Under the gripper's welded aluminium frame hang the long jaws' guides. Design the upright that carries one of them. Datum is the tool flange: x outwards from its axis towards the jaw, y upwards from its face, z along the jaw from its middle.

- Above: the underside of a 12 mm plate at y = −152, from x = 410 to 590.
- In front: a flat bar that carries the air cylinders. Its back is at x = 508, from y = −405 to −325.
- The ball guide's carriage, 104 long and 48 high, is centred at x = 546, y = −472. Its face lies at z = 191, with M6 threads 50 apart along x and 35 apart along y. The carriage must stand true, although the frame warps in welding.

Gripping pushes outwards with 1,180 N per upright, at y = −493. Two of this hand per gripper, 800 a year.

The push lies in the plane of the upright, so a flat plate on edge carries it well. Plate of 6061-T6, 15 mm thick, welds to the frame and is laser cut.

Its top edge is 164 mm long under the plate above. It narrows to 76 mm behind the cylinder bar, whose back lies against its front edge and is welded there. At that narrow part the push gives about 1,180 × 0.193 = 228 N m, or 16 MPa, low enough for welded aluminium.

Welding pulls the plate out of true, so the carriage's seat comes afterwards. 3 mm are milled off the lower part, down to 12 mm. The step at y = −448 is a shoulder for the carriage's upper edge, which lines it up without measuring. Four 6.6 mm holes are drilled in the same state.

The part in build123d (millimetres):

```python
"""Side hanger. x and y are the brief's; z = 0 is the plate's inner face, at the brief's z = 179."""

import math
from collections import namedtuple
from build123d import *

PX = (1, 0, 0)
PY = (0, 1, 0)
PZ = (0, 0, 1)
SIDES = (-1, 1)
Holes = namedtuple("Holes", "kind d depth out points sunk jig", defaults=(None, False))
PITCH = {3: 0.5, 4: 0.7, 5: 0.8, 6: 1, 8: 1.25, 10: 1.5, 12: 1.75, 16: 2, 20: 1.5, 24: 3}  # M20 is a fine thread
LEAD_IN = 0.5
REAM_STOCK = 0.15
ADAPTER_THICK = 20
BEAM = (80, 120, 6)
BEAM_AT = 160
BEAM_LENGTH = 1660
STUB_LENGTH = 390
GRIP_PLATE = 12
BEAM_LOW = -ADAPTER_THICK - BEAM[1]
STUB_END = BEAM_AT + BEAM[0] / 2 + STUB_LENGTH
RAM_Z = -365
RAM_GAP = 15
Ram = namedtuple("Ram", "bore wide shut pitch force")
CLAMP_RAM = Ram(50, 65, 45, 46.5, 1178)
Jaw = namedtuple("Jaw", "kind back stroke mount rams hanger length low high ear cheek guide pads ram cylinder")
SIDE_JAW = Jaw("Side", 458, 50, 35, (-360, 360), 185, 1060, -548, -438, 60, 106, -472, (-390, 0, 390), CLAMP_RAM, "Side cylinder")
CARRIAGE = (104, 48, 40)
CARRIAGE_AT = 88
CARRIAGE_SCREWS = [(CARRIAGE_AT + a * 25, b * 17.5) for a in SIDES for b in SIDES]
HANGER_THICK = 15


def belt(circles, z=0, inset=0):
    """An outline drawn anticlockwise round circles (x, y, radius); a negative radius is a hollow corner."""
    circles = [(Vector(x, y, z), r - inset) for x, y, r in circles]
    if len(circles) == 1:
        return Wire([Edge.make_circle(circles[0][1], Plane(circles[0][0]))])
    pairs = list(zip(circles, circles[1:] + circles[:1]))
    normals = [math.atan2((b - a).Y, (b - a).X) - math.acos((ra - rb) / (b - a).length) for (a, ra), (b, rb) in pairs]
    edges = []
    for ((a, ra), (b, rb)), now, after in zip(pairs, normals, normals[1:] + normals[:1]):
        sweep = (after - now) % math.tau - math.tau * (rb < 0)
        assert abs(sweep) < 5, f"corner at {b} turns the other way"
        start, half, end = (Vector(math.cos(t), math.sin(t)) for t in (now, now + sweep / 2, after))
        edges += [Edge.make_line(a + start * ra, b + start * rb), Edge.make_three_point_arc(b + start * rb, b + half * rb, b + end * rb)]
    return Wire(edges)


def oblong(x0, x1, y0, y1, r):
    return [(x1 - r, y1 - r, r), (x0 + r, y1 - r, r), (x0 + r, y0 + r, r), (x1 - r, y0 + r, r)]


def block(x0, x1, y0, y1, z0, z1):
    return Solid.make_box(abs(x1 - x0), abs(y1 - y0), abs(z1 - z0), Plane((min(x0, x1), min(y0, y1), min(z0, z1))))


def turned(profile):
    """A solid of revolution about Z through corners (diameter, z) or (diameter, z, fillet radius)."""
    with BuildPart() as piece:
        with BuildSketch(Plane.XZ) as half:
            with BuildLine():
                Polyline([(c[0] / 2, c[1]) for c in profile], close=True)
            make_face()
            for d, z, radius in (c for c in profile if len(c) > 2):
                fillet(half.vertices().sort_by_distance((d / 2, z, 0))[0], radius)
        revolve(axis=Axis.Z)
    return piece.part


def facing(at, out, x=None):
    """The place at a point, with Z along out."""
    return Plane(at, x_dir=x or (PY if abs(out[0]) > 0.9 else PZ if out[0] else PX), z_dir=out).location


def bore(steps, above=4):
    """The room of a stepped bore below z = 0, with a lead-in at each mouth that takes a part."""
    profile, top = [(0, above), (steps[0][0] + 2 * LEAD_IN * has_lead_in(*steps[0], 0), above)], 0
    for d, depth in steps:
        profile += [(d + 2 * LEAD_IN, -top), (d, -top - LEAD_IN)] if has_lead_in(d, depth, top) else [(d, -top)]
        profile.append((d, -depth))
        top = depth
    return turned(profile + [(0, -top)])


def has_lead_in(d, depth, top):
    return d >= 40 and depth - top > 3


def drilled(holes):
    """The room of one hole below z = 0. A blind one goes on for three pitches past its thread, or 2 mm past its dowel."""
    wide, sunk = holes.sunk or (holes.d, 0)
    profile = [(0, 4), (wide, 4), (wide, -sunk), (holes.d, -sunk)] if sunk else [(0, 0.5), (wide, 0.5)]
    if holes.kind in ("tap", "ream"):
        pilot, more = (holes.d - PITCH[holes.d], 3 * PITCH[holes.d]) if holes.kind == "tap" else (holes.d - REAM_STOCK, 2)
        step = [(holes.d, -holes.depth - more)] if holes.kind == "ream" else [(holes.d, -holes.depth), (pilot, -holes.depth)]
        return turned(profile + [*step, (pilot, -holes.depth - more), (0, -holes.depth - more - (0.3 if holes.jig else 0.182) * pilot)])
    return turned(profile + [(holes.d, -holes.depth - 0.5), (0, -holes.depth - 0.5)])


def machine(cuts):
    """Takes seats and holes out of the part that is being built."""
    for cut in cuts.values():
        if isinstance(cut, Holes):
            room = drilled(cut)
            add([facing(p, cut.out) * room for p in cut.points], mode=Mode.SUBTRACT, clean=False)
        elif cut.steps:
            add(facing(cut.at, cut.out) * bore(cut.steps), mode=Mode.SUBTRACT, clean=False)


def plate(outline, thick, holes=(), cuts=None, windows=()):
    """holes (x, y, diameter) and windows are cut with the outline."""
    with BuildPart() as piece:
        with BuildSketch():
            add(Face(belt(outline)))
            for window in windows:
                add(Face(belt(window)), mode=Mode.SUBTRACT)
            for x, y, d in holes:
                with Locations((x, y)):
                    Circle(d / 2, mode=Mode.SUBTRACT)
        extrude(amount=thick, dir=PZ)
        machine(cuts or {})
    return piece.part


SADDLE_LOW = BEAM_LOW - GRIP_PLATE


def carriage_holes(jaw, hand):
    return dict(screws=Holes("drill", 6.6, GRIP_PLATE, PZ, [(hand * (jaw.back + u), jaw.guide + v, GRIP_PLATE) for u, v in CARRIAGE_SCREWS]))


def hanger_blank(jaw, hand):
    """A side jaw's hanger or an end jaw's gusset, with its outer face up. hand: 1, or -1 for the mirrored one."""
    front = jaw.back + RAM_GAP + jaw.mount
    hanger = [(STUB_END - 8, SADDLE_LOW - 2, 2), (422, SADDLE_LOW - 2, 2), (422, SADDLE_LOW - 20, 2), (front - 20, -300, -20), (front + 6, -509, 6), (STUB_END - 12, -509, 6)]
    outline = hanger if jaw.kind == "Side" else oblong(jaw.back + 5, jaw.back + 125, RAM_Z - 42, SADDLE_LOW, 3)
    return plate([(hand * x, y, r) for x, y, r in outline[::hand]], HANGER_THICK)


jaw = SIDE_JAW
hand = 1

with BuildPart() as hanger:
    add(hanger_blank(jaw, hand))
    add(block(0, hand * BEAM_LENGTH, jaw.low, jaw.guide + CARRIAGE[1] / 2, GRIP_PLATE, HANGER_THICK), mode=Mode.SUBTRACT)
    machine(carriage_holes(jaw, hand))

result = hanger.part
```
